At each end of a four-cell chain, one contact must press on an AA cell and pass its current to a soldered lead.

- The bay is 51.6 mm long between its end ribs, with a sprung contact at both ends of every cell. Cells are 49.2 to 50.5 mm long.
- The contact stands against a rib, between two fins 13.8 mm apart. Small lugs at the floor stand 0.16 mm in front of the rib, to pinch thin metal by its lower corners.
- The bay is 15.4 mm deep. Its floor is 1.6 mm thick, with a slot of 3.2 by 1.2 mm at the rib for the connection.
- Current: up to 2 A.
- Force on the cell: 1.5 to 3.5 N, without lasting set when the longest cell goes in.
- Damp from wet toys is possible. 200,000 a year.

Spring force, damp and quantity together point to stainless spring strip, 0.2 mm thick, stamped and bent in one die, and nickel-plated so that solder takes.

The plate is 13.7 mm wide and 15.2 mm high, to fit between the fins and below the door. A tongue 6 mm wide and 8.2 mm long hangs from near the top, inside a window, so a cell pushed in from above slides down it without catching.

With its root held fast, the tongue's rate would be 3 × 190,000 × 0.004 / 8.2³ = 4.1 N/mm. But only the plate's lower corners are pinched, and nothing keeps its top from leaning forward off the rib. Each newton moves the tip 0.24 mm by bending the tongue, 0.26 mm by bending the two legs beside the window, 5.7 mm wide together, and 0.11 mm by twisting the 2.2 mm band above it. That makes about 1.65 N/mm. Cell lengths differ by 0.65 mm at each end, which changes the force by 1.1 N, inside the allowed band. At 3.5 N the root sees 3.5 × 8.2 / 0.04 = 718 MPa, which only hard spring strip stands. The tongue leaves the die at 14 degrees, and is drawn so, with its tip 2.21 mm from the rib. The shortest cell presses it back by 1.01 mm and the longest by 1.66 mm, so it presses with 1.7 to 2.7 N. Bent to only 3 degrees, it would not touch the shortest cell.

The band above the window sets the tongue's length. With the tongue's root and the window's top at 14 mm above the floor, and a tongue of 9.2 mm, the band would be only 1.2 mm high. Bent far enough to press the shortest cell with 1.5 N, that tongue would press the longest with 2.2 N, and the band would see about 750 MPa in shear, where full-hard 301 strip yields near 560. So the root and the window's top are at 13 mm, and the tongue is 8.2 mm long. The band then sees about 460 MPa at 2.7 N, and takes no lasting set.

Each cell sits between two springs, so these forces hold only with the same tongue at its other end. The designer of that contact is asked for it: root and window's top at 13 mm, 8.2 mm long, 14 degrees from the die.

A tail of 2.8 by 5 mm passes the floor and leaves 3.4 mm to solder.

The model, in CadQuery:

```python
"""End contact. y runs up from the bay's floor, z from the rib towards the cell."""

import math
import cadquery as cq

CELL_PITCH = 14.9
STRIP, CONTACT_HEIGHT, CONTACT_PILOT, WINDOW_LOW, TAIL = 0.2, 15.2, 1.6, 3.9, (2.8, 5)
TONGUE_W = 6
TONGUE_ROOT = 13  # leaves a band above the window that stands the tongue's twist
TONGUE_LENGTH = 8.2
TONGUE_ANGLE = 14  # as it leaves the die; a cell presses it back
TONGUE_BEND = 1
SIDE = "YZ"


def polar(radius, angle, about=(0, 0)):
    return (about[0] + radius * math.cos(math.radians(angle)), about[1] + radius * math.sin(math.radians(angle)))


def contact_size(cells):
    """Half a contact's width, and the height of its pilot hole."""
    return cells * CELL_PITCH / 2 - 0.6, CONTACT_HEIGHT / 2 if cells > 1 else WINDOW_LOW / 2


cells = 1

(half, hole), radius = contact_size(cells), TONGUE_BEND
bend = (TONGUE_ROOT, STRIP + radius)
inner, outer = ([polar(r, -90 - a, bend) for a in (0, TONGUE_ANGLE / 2, TONGUE_ANGLE)] for r in (radius, radius + STRIP))

strip = cq.Workplane("XY").box(2 * half, CONTACT_HEIGHT, STRIP, centered=(True, False, False))
if cells == 1:
    strip = strip.union(cq.Workplane("XY").center(0, -TAIL[1] / 2).rect(*TAIL).extrude(STRIP))
strip = strip.cut(cq.Workplane("XY").center(0, hole).circle(CONTACT_PILOT / 2).extrude(STRIP))
strip = strip.cut(
    cq.Workplane("XY")
    .center(0, (TONGUE_ROOT + WINDOW_LOW) / 2)
    .rarray(CELL_PITCH, 1, cells, 1)
    .rect(TONGUE_W + 2, TONGUE_ROOT - WINDOW_LOW)
    .extrude(STRIP)
)

tips = [polar(TONGUE_LENGTH, 180 - TONGUE_ANGLE, arc[2]) for arc in (inner, outer)]
for k in range(cells):
    x = (k - (cells - 1) / 2) * CELL_PITCH
    tongue = (
        cq.Workplane(SIDE, origin=(x - TONGUE_W / 2, 0, 0))
        .moveTo(*inner[0])
        .threePointArc(inner[1], inner[2])
        .lineTo(*tips[0])
        .lineTo(*tips[1])
        .lineTo(*outer[2])
        .threePointArc(outer[1], outer[0])
        .close()
        .extrude(TONGUE_W)
    )
    strip = strip.union(tongue)

result = strip
```
